One long side of a sealed transformer tank must hold the oil in and shed about 240 W to outdoor air at up to 40 °C, with the top oil at most 45 K warmer. Measured from its lower edge and its oil side, it fills an opening 608 long and 470 high between a 4 mm pan below, a 6 mm collar above and 1.5 mm corner posts at the ends; two 8 mm rods are welded along its outermost face at heights of 14 and 456, the front one also carries two sign rails at 222 and 328, and nothing may stand out more than 150. The pressure inside reaches 0.35 bar, with about as much vacuum in frost, the shop's sheet folder goes no closer than a 40 mm pitch, and 1,000 are needed a year.

A flat sheet of 608 x 470 has 0.29 m², so 240 W would mean 840 W/m², far too much for still air within 45 K. Folding the wall into hollow fins gives about 1.8 m² and 130 W/m², with no joint between wall and cooler.

DC01 coil, 1.5 thick, takes these tight folds; the fins' ends are welded shut. Fifteen fins stand at the folder's least pitch of 40. A sixteenth would put the outer flanks exactly on the end seams; fifteen leave 20 mm flat there. The fins also stop 10 short of the upper and lower edges, so those seams are straight.

Each fin is 8 wide, with 5 for the oil inside, and reaches 115 from the oil side. At 0.35 bar a flank that spans 113.5 sees 0.035 x 113.5² / 12 / 0.375 = 100 MPa. The roots may take a small local set, so a pressure cycle test has to prove them.

The part in build123d (millimetres):

```python
"""Long fin wall."""

from build123d import *

TANK_L = 640
CORNER_R = 16
WALL_H = 470
WALL_T, FIN_T, FIN_PITCH, FIN_RIM = 1.5, 8, 40, 10
LONG_FINS, LONG_DEPTH = 15, 115
LONG_WALL = TANK_L - 2 * CORNER_R


def lift(z):
    return Pos(0, 0, z)


length = LONG_WALL
count = LONG_FINS
depth = LONG_DEPTH

high = WALL_H - 2 * FIN_RIM
with BuildPart() as part:
    Box(length, WALL_T, WALL_H, align=(Align.CENTER, Align.MIN, Align.MIN))
    with Locations(lift(WALL_H / 2)), GridLocations(FIN_PITCH, 0, count, 1):
        Box(FIN_T, depth, high, align=(Align.CENTER, Align.MIN, Align.CENTER))
        Box(FIN_T - 2 * WALL_T, depth - WALL_T, high - 2 * WALL_T, align=(Align.CENTER, Align.MIN, Align.CENTER), mode=Mode.SUBTRACT)

result = part.part
```
